We need the piece that joins a camera head's pan gear unit to its four supporting posts. Everything is measured from the pan axis, x forward and y left.

The posts are 16 mm across with M6 threads, at (-42, ±46) and (22, ±68), all ending at one height. The gear unit stands above them on a flat ring, 80 mm across. A 65 mm boss projects 6 mm below that ring. Five M3 screws come up from below on a 72.6 mm circle, at 30, 90, 150, 210 and 330 degrees. An encoder head hangs underneath on two M3 screws at (±8, -44), put in from below.

The worst load is a 100 N push on the head, 388 mm above the posts' ends. The surrounding cover leaves about 90 mm to each side. It is a dry place under that cover. Output is 50 a year.

All the faces to be joined are flat and parallel, so a flat plate does it: 4.76 mm 5052, laser-cut, with the small holes drilled and tapped in a jig.

The push gives 100 x 0.388 = 39 N m. Fore and aft the posts are 64 mm apart, so each carries 39,000 / 64 / 2 = 305 N. The front posts stand about 31 mm outside the gear unit's ring. Over some 40 mm of width that bends the plate to 305 x 31 / (40 x 4.76² / 6) = 63 MPa.

A 65.2 mm hole centres the boss and leaves 2 mm of metal to the M3 clearance holes; the ring above backs that strip. The encoder's two holes are tapped, as its screws come from below. The outline follows the posts, 160 mm at its widest, with 8 mm corners.

The part in build123d (millimetres):

```python
"""Pan plate. The origin lies 84 mm in front of the pan axis, which is at x = PAN_X; z = 0 is the underside, on the posts' ends."""

import math
from functools import cache
from build123d import *

PAN_X = -84
PLATE = 4.76


def both(points):
    """The points and their mirror images about y = 0."""
    return [(p[0], s * p[1], *p[2:]) for s in (1, -1) for p in points]


def outline(half):
    """A closed outline from its left half."""
    return half + [(x, -y) for x, y in half[::-1]]


def polar(radius, angles, centre=(0, 0)):
    return [(centre[0] + radius * math.cos(math.radians(a)), centre[1] + radius * math.sin(math.radians(a))) for a in angles]


SHORT_POSTS = both([(-126, 46), (-62, 68)])
PAN_PLATE_OUTLINE = outline([(-138, 56), (-72, 80), (-50, 80), (-38, 40)])
CASE_R = 40
MOTOR_FACE = 52
CAP_BOLTS = polar(36.3, (60, 120, 180, 240, 300))
JOINTS = {"Pan": dict(bearing="6808", seal=(45, 55, 6), boss=65, flange=42, pilot=22, bolts=31, screw=3, shaft=5, length=54, plate=(-31, 31, 21, MOTOR_FACE - CASE_R - PLATE)),  # NEMA 17
          "Tilt": dict(bearing="6804", seal=(25, 35, 6), boss=56, flange=56.4, pilot=38.1, bolts=47.14, screw=4, shaft=8, length=76, plate=(-30, 32, 42, MOTOR_FACE - CASE_R))}  # NEMA 23
READER_SCREWS = [(44, 8), (44, -8)]
CLEAR = {3: 3.4, 4: 4.5, 5: 5.5, 6: 6.6, 8: 9}
UP = (0, 0, 1)
BASE = (Align.CENTER, Align.CENTER, Align.MIN)


def facing(point, way=UP, along=None):
    """A place at the point, its z along the way."""
    return Plane(point, x_dir=along, z_dir=way).location


def level(points, z, way=UP):
    return [facing((x, y, z), way) for x, y in points]


def rod(d, z0, z1, places=(Location(),), mode=Mode.ADD):
    with Locations(*[p * Pos(0, 0, z0) for p in places]):
        Cylinder(d / 2, z1 - z0, align=BASE, mode=mode)


def holes(d, depth, places):
    rod(d, -depth, 0, places, Mode.SUBTRACT)


def shape(points, radius=0, plane=Plane.XY):
    """A flat outline with rounded corners."""
    face = Face(Wire.make_polygon([(x, y, 0) for x, y in points]))
    face = face if face.normal_at().Z > 0 else -face
    return plane * (face.fillet_2d(radius, face.vertices()) if radius else face)


PAN_PLATE_HOLES = {CLEAR[6]: SHORT_POSTS, JOINTS["Pan"]["boss"] + 0.2: [(PAN_X, 0)]}
PAN_PLATE_BOLTS, PAN_PLATE_TAPS = ([(PAN_X + y, -x) for x, y in points] for points in (CAP_BOLTS, READER_SCREWS))


def flat_plate(points, thickness, radius, *patterns):
    """A flat blank on z = 0, with patterns of holes {diameter: centres}."""
    with BuildPart() as part:
        extrude(shape(points, radius), thickness)
        for d, centres in (item for pattern in patterns for item in pattern.items()):
            holes(d, thickness, level(centres, thickness))
    return part.part


@cache
def make_pan_plate():
    return flat_plate(PAN_PLATE_OUTLINE, PLATE, 8, PAN_PLATE_HOLES, {CLEAR[3]: PAN_PLATE_BOLTS, 3: PAN_PLATE_TAPS})


result = make_pan_plate()
```
